Design the rotating head that planes the board in a portable thickness planer. Positions are in mm from the middle of the cut, right positive.

1. It carries square inserts, 14.2 x 14.2 x 2, each with a countersunk M5 screw. Two neighbouring edges are bevelled 45 degrees to cut; the other two are flat.
2. The cutting circle is 50.8, and the cut covers 330 without a gap.
3. Bearings: bore 15 at -186 to -175, taking the end thrust; bore 25 at 180 to 195. The head enters its housing through the right bearing's 52 seat.
4. A pulley, bore 15 with a 5 mm key, sits at 195 to 209 and is held by an M12 x 1.25 nut.
5. A pinion with an M8 thread and a 10 mm centring neck screws into the left end.
6. It runs at 10,000 rpm with 1,800 W. No balancing machine is available.
7. Users change inserts without a gauge, holding the head from its right end with a 4 mm hex key.
8. Yearly need: 4,000.

Balance has to come from the layout. Twenty-six seats, 12.7 mm apart, cover 331.7 mm with 1.5 mm of overlap. They lie in six rows, neighbours opposite each other in pairs, so their forces cancel. The pairs' couples cancel only in part. Each seat, with its insert and screw in, is about 163 g mm light, and five pairs are left over: 5 x 163 x 12.7 = 10,400 g mm². The two end pockets run out 4.25 mm past the head's end faces, so each removes 38.6 g mm less; 336 mm apart, that makes 13,000 g mm² the other way. The difference, 2,600 g mm² over the 368 mm between the bearings, leaves an estimated 7 g mm at each bearing.

The body is C45, turned to 48 mm, so the edges stand 1.4 mm proud and the whole head still passes the 52 mm seat. Each insert lies flat with 25 degrees of clearance behind its edge. A shoulder behind it takes the cutting force, and a gullet 4 mm below the seat makes room for the chip. The thread is 0.1 mm nearer the shoulder than the insert's hole, so the screw pulls the insert home without setting.

The left bearing is trapped between a shoulder and a circlip groove. Both journals are ground. A 4 mm hexagon is broached into the right end, and the left end has a 10 mm pilot bore ahead of the M8 thread to centre the pinion.

CAD program (FreeCAD, mm):

```python
"""Cutterhead."""

import math

import FreeCAD as App
import Part
from FreeCAD import Vector

EDGE = 0.4  # chamfer on turned corners
CUT_R = 25.4
BEARING_L = -186
BEARING_R = 180
HEAD_D, HEAD_X, ROWS, INSERTS, INSERT_PITCH = 48, 166, 6, 26, 12.7
INSERT = 14.2
INSERT_T = 2
CLEARANCE = 25
SEAT_H = CUT_R * math.cos(math.radians(CLEARANCE)) - INSERT_T
SEAT_EDGE = CUT_R * math.sin(math.radians(CLEARANCE))
SEAT_L, SEAT_R, GULLET, SEAT_THREAD = 23, 3.5, 4, 15
SEAT_DRAW = 0.1  # the thread lies so much nearer the shoulder than the insert's hole, and the screw's cone draws the insert home
ROW_ORDER = (0, 3, 2, 5, 4, 1, 0, 3, 5, 2, 1, 4)
SEATS = [(360 / ROWS * ROW_ORDER[k % len(ROW_ORDER)], (k - (INSERTS - 1) / 2) * INSERT_PITCH) for k in range(INSERTS)]  # turn, place along the head
KEY, KEY_L, KEY_X = 5, 10, 201  # DIN 6885 A

X, Y, Z = Vector(1, 0, 0), Vector(0, 1, 0), Vector(0, 0, 1)


def revolved(points):
    """The (r, z) outline, turned about the z axis."""
    outline = [Vector(r, 0, z) for r, z in points]
    return Part.Face(Part.makePolygon(outline + outline[:1])).revolve(Vector(), Z, 360)


def contour(steps):
    """(r, z) along a shaft that is given as [z, (d, z), (d, z), ...], with its corners chamfered."""
    points, start = [], steps[0]
    sizes = [0] + [d for d, _ in steps[1:]] + [0]
    for before, (d, end), after in zip(sizes, steps[1:], sizes[2:]):
        points += [(d / 2 - EDGE, start), (d / 2, start + EDGE)] if d - before > 2 * EDGE else [(d / 2, start)]
        points += [(d / 2, end - EDGE), (d / 2 - EDGE, end)] if d - after > 2 * EDGE else [(d / 2, end)]
        start = end
    return points


def groove(d, z0, z1):
    return revolved([(d / 2, z0), (d / 2 + 4, z0), (d / 2 + 4, z1), (d / 2, z1)])


def rounded_box(length, width, height, corner, radius):
    """A box with its edges along y rounded."""
    box = Part.makeBox(length, width, height, corner)
    return box.makeFillet(radius, [e for e in box.Edges if abs(e.tangentAt(e.FirstParameter).dot(Y)) > 0.99])


HEAD = [BEARING_L - 2.5, (15.01, BEARING_L + 11), (20, -HEAD_X), (HEAD_D, HEAD_X), (31, BEARING_R), (25.01, BEARING_R + 14.8), (14.98, 206.8), (12, 216.3)]
HEAD_START, HEAD_END = HEAD[0], HEAD[-1][1]
HEAD_RELIEF = (10.2, 206.8, 208.8)
HEAD_TAP, HEAD_TAP_PITCH = (8, 20), 1.25  # diameter, depth; drilled three pitches deeper
HEAD_CLIP, HEAD_PILOT = (14.3, BEARING_L - 1.1, BEARING_L), (10, 5)  # DIN 471 groove; the pilot centres the pinion
SOCKET, SOCKET_DEPTH, SOCKET_HOLE = 4.05, 6, (4.2, 9)  # a 4 mm hex key turns and holds the head
KEY_FLOOR = 4.5
SEAT_SCREW = SEAT_EDGE - INSERT / 2 - SEAT_DRAW
SEAT_POCKETS = [(SEAT_EDGE - INSERT, SEAT_H), (SEAT_EDGE - INSERT_T - 0.2, SEAT_H - GULLET)]  # shoulder and floor of the seat, then of the gullet

# one insert's seat, gullet and screw hole
seat, gullet = [
    rounded_box(HEAD_D / 2 + 4 - shoulder, HEAD_D / 2 + 1 - floor, SEAT_L, Vector(shoulder, floor, -SEAT_L / 2), SEAT_R)
    for shoulder, floor in SEAT_POCKETS
]
pocket = seat.fuse(gullet)
for d, depth in [(5, SEAT_THREAD), (4.2, SEAT_THREAD + 2.4)]:
    pocket = pocket.fuse(Part.makeCylinder(d / 2, depth, Vector(SEAT_SCREW, SEAT_H, 0), -Y))
pocket = pocket.removeSplitter()

# turned shaft
head = revolved([(0, HEAD_START), *contour(HEAD), (0, HEAD_END)])
head = head.cut(groove(*HEAD_RELIEF)).cut(groove(*HEAD_CLIP))

# keyway
head = head.cut(
    rounded_box(KEY, 10 - KEY_FLOOR, KEY_L, Vector(-KEY / 2, KEY_FLOOR, KEY_X - KEY_L / 2), KEY / 2 - 0.01)
)

# pilot and thread in one end, hex socket in the other
for d, depth in [
    HEAD_PILOT,
    HEAD_TAP,
    (HEAD_TAP[0] - HEAD_TAP_PITCH, HEAD_TAP[1] + 3 * HEAD_TAP_PITCH),
]:
    head = head.cut(Part.makeCylinder(d / 2, depth, Vector(0, 0, HEAD_START)))
head = head.cut(Part.makeCylinder(SOCKET_HOLE[0] / 2, SOCKET_HOLE[1], Vector(0, 0, HEAD_END), -Z))
corners = [
    X * (SOCKET / math.sqrt(3) * math.cos(math.radians(60 * i)))
    + Y * (SOCKET / math.sqrt(3) * math.sin(math.radians(60 * i)))
    + Z * HEAD_END
    for i in range(6)
]
head = head.cut(Part.Face(Part.makePolygon(corners + corners[:1])).extrude(Z * -SOCKET_DEPTH))
head = head.removeSplitter()

# lands and pockets along the head
base = Vector(0, 0, -INSERT_PITCH / 2)
land = Part.makeCylinder(HEAD_D / 2, INSERT_PITCH, base).cut(Part.makeCylinder(10, INSERT_PITCH, base))
lands = [land.rotated(Vector(), Z, turn).translated(Z * z) for turn, z in SEATS]  # one land for each insert
pockets = [pocket.rotated(Vector(), Z, turn).translated(Z * z) for turn, z in SEATS]
head = head.fuse(lands).cut(pockets)

result = head
Part.show(result)
```
